Reduction wheel of a car's wiper motor. It must run quietly and turn the crank once for every 60 turns of the armature.

- Worm: steel, single start, module 1, pitch diameter 8 mm, lead angle 7.2 degrees, 34.24 mm from the wheel's axis and 5 mm in front of the wheel's back face. Its thread may be 0.4 mm thinner than standard.
- Shaft: steel, 12 mm, with a hexagonal head 17 mm across flats and 6 mm long. The head starts 1 mm behind the wheel's back face.
- A brass switch ring, 53 mm across and 0.5 mm thick, lies flush in the back face, held by two bent tabs 4 mm wide. Three sprung fingers with contacts 3 mm across rub on that face, 14 mm (earth), 19 mm (common) and 24 mm (supply) from the axis.
- Room: 63.8 mm across; 11.5 mm in front of the back face. The hub runs on a washer 6 mm in front of that face.
- Torque: 2.3 N m running, 18 N m for seconds at stall.
- Greased, up to 80 °C.
- 200,000 a year are needed.

Nylon runs quietly on a steel worm, and it can be moulded round shaft and switch ring in one shot, so neither needs a fastener. PA6-GF30 gives the strength.

Sixty teeth of module 1 give a pitch diameter of 60.5. Stall puts 18 N m / 30.2 mm = 595 N on the teeth. The plastic is the weak partner, so its teeth take the 0.4 that the steel thread gives up. They are 2.5 thick at the root and 10 wide. One tooth loaded at its tip would see 126 MPa, and 70 MPa at the pitch line. That leaves no margin at a hot stall, which must be kept short.

Within the wheel's width the hub is 26 across, about 3 beyond the hexagon's corners. A 3.2 web and six ribs join it to the rim. Similar thicknesses cool evenly and keep the wheel round.

The blank is moulded from a gate in the middle of its back. The teeth are then hobbed, so they run true to the shaft whatever the shrinkage.

The model, in CadQuery:

```python
"""Worm wheel."""

import math
import cadquery as cq

DRAFT, FIT = 1, 0.05
SHAFT_D = 12
MODULE, TEETH, WORM_D, FACE, BACKLASH = 1, 60, 8, 10, 0.2
THICKER = 0.4  # the plastic teeth take this much from the steel thread
HELIX = math.degrees(math.asin(MODULE / WORM_D))
LEAD = math.pi * MODULE / math.cos(math.radians(HELIX))
WHEEL_R = TEETH * LEAD / (2 * math.pi)
WORM_Z = -14
WHEEL_BACK = WORM_Z - FACE / 2
HEX_AF, HEX_Z, HUB_Z = 17, (-20, -14), (-22.5, -13)  # the output shaft's head, and the wheel's hub round it
TRACK_R, TRACK_PITCH, PLATE_STRIP = 14, 5, 0.5  # tracks from inside: earth, common, supply
NOTCH, TONGUE = 44, 24  # degrees: the supply opens before the brake closes, and the crank stops within the tongue
ANCHOR = (4, 2.5)  # width and depth of the plate's tabs


def polar(r, angle):
    return r * math.cos(math.radians(angle)), r * math.sin(math.radians(angle))


ANCHOR_R = TRACK_R + TRACK_PITCH / 2 - 1  # the tabs dive into the wheel before they reach the earth finger's track


def make_park_plate():
    """Seen with the crank along +x, so that the notch meets the fingers when the crank points to -x."""
    r = [TRACK_R + TRACK_PITCH * (k - 0.5) for k in range(4)]
    notch, tongue = (TRACK_R + 2 * TRACK_PITCH) * math.radians(NOTCH) / 2, TRACK_R * math.radians(TONGUE) / 2
    notch_cut = (
        cq.Workplane("XY")
        .center(0, -(r[3] + 2) / 2)
        .rect(2 * notch, r[3] + 2)
        .extrude(PLATE_STRIP)
        .cut(cq.Workplane("XY").circle(r[2]).extrude(PLATE_STRIP))
    )
    tongue_plate = (
        cq.Workplane("XY")
        .center(0, -(r[0] + r[1] + 1) / 2)
        .rect(2 * tongue, r[1] + 1 - r[0])
        .extrude(PLATE_STRIP)
        .edges("|Z")
        .fillet(0.5)
    )

    # a strip bent into the wheel, with an inner radius of its own thickness
    outer, inner = ANCHOR_R - PLATE_STRIP / 2, ANCHOR_R + PLATE_STRIP / 2
    bend_x, bend_z, end = inner + PLATE_STRIP, 2 * PLATE_STRIP, TRACK_R + TRACK_PITCH
    tab = (
        cq.Workplane("XZ")
        .moveTo(end, 0)
        .lineTo(bend_x, 0)
        .tangentArcPoint((outer, bend_z), relative=False)
        .lineTo(outer, ANCHOR[1])
        .lineTo(inner, ANCHOR[1])
        .lineTo(inner, bend_z)
        .tangentArcPoint((bend_x, PLATE_STRIP), relative=False)
        .lineTo(end, PLATE_STRIP)
        .close()
        .extrude(ANCHOR[0] / 2, both=True)
    )
    return (
        cq.Workplane("XY")
        .circle(r[3])
        .circle(r[1])
        .extrude(PLATE_STRIP)
        .cut(notch_cut)
        .union(tongue_plate)
        .union(tab)
        .union(tab.rotate((0, 0, 0), (0, 0, 1), 180))
    )


WHEEL_RIM, WHEEL_HUB, WHEEL_WEB = 26.5, 13, 3.2


def wheel_blank():
    tip, back, front = WHEEL_R + MODULE, *(z - WHEEL_BACK for z in HUB_Z)
    rounded = (WHEEL_HUB - 2.2, WHEEL_HUB + 0.2, WHEEL_RIM)
    body = (
        cq.Workplane("XZ")
        .polyline([(0, back), (WHEEL_HUB - 2.2, back), (WHEEL_HUB - 2, 0), (tip, 0), (tip - 0.1, FACE),
                   (WHEEL_RIM + 0.2, FACE), (WHEEL_RIM, WHEEL_WEB), (WHEEL_HUB + 0.2, WHEEL_WEB),
                   (WHEEL_HUB, front), (0, front)])
        .close()
        .revolve(360, (0, 0, 0), (0, 1, 0))
        .edges("%CIRCLE")
        .filter(lambda e: any(abs(e.radius() - r) < 0.01 for r in rounded))
        .fillet(1)
    )
    ribs = (
        cq.Workplane("XY", origin=(0, 0, WHEEL_WEB - 1))
        .polarArray((WHEEL_HUB + WHEEL_RIM) / 2, 30, 360, 6)
        .rect(WHEEL_RIM - WHEEL_HUB + 2, 2)
        .extrude(FACE - WHEEL_WEB, taper=DRAFT)
    )
    head = (
        cq.Workplane("XY", origin=(0, 0, HEX_Z[0] - WHEEL_BACK))
        .polygon(6, HEX_AF / math.cos(math.radians(30)))
        .extrude(HEX_Z[1] - HEX_Z[0])
    )
    shaft = (
        cq.Workplane("XY", origin=(0, 0, HEX_Z[1] - WHEEL_BACK))
        .circle((SHAFT_D - FIT) / 2)
        .extrude(FACE)
    )
    return body.union(ribs).cut(head).cut(shaft).cut(make_park_plate())


pressure = math.atan(math.tan(math.radians(20)) / math.cos(math.radians(HELIX)))
base, twist = WHEEL_R * math.cos(pressure), math.degrees(FACE * math.tan(math.radians(HELIX)) / WHEEL_R)


def flank(r, tooth, way):
    roll = math.acos(base / r)
    half = (LEAD - BACKLASH + 2 * THICKER) / 4 / WHEEL_R + math.tan(pressure) - pressure - math.tan(roll) + roll
    return polar(r, tooth * 360 / TEETH - twist / 2 + way * math.degrees(half))


radii = (WHEEL_R - 1.25 * MODULE, WHEEL_R, WHEEL_R + 1.2 * MODULE)
teeth = cq.Workplane("XY").moveTo(*flank(radii[0], 0, -1))
for k in range(TEETH):
    up, down = [flank(r, k, -1) for r in radii], [flank(r, k, 1) for r in radii[::-1]]
    if k:
        teeth = teeth.lineTo(*up[0])
    teeth = teeth.threePointArc(up[1], up[2]).lineTo(*down[0]).threePointArc(down[1], down[2])

wheel = (
    teeth.close()
    .twistExtrude(FACE, twist)
    .union(cq.Workplane("XY").circle(WHEEL_HUB).extrude(-FACE))
    .intersect(wheel_blank())
)

result = wheel
```
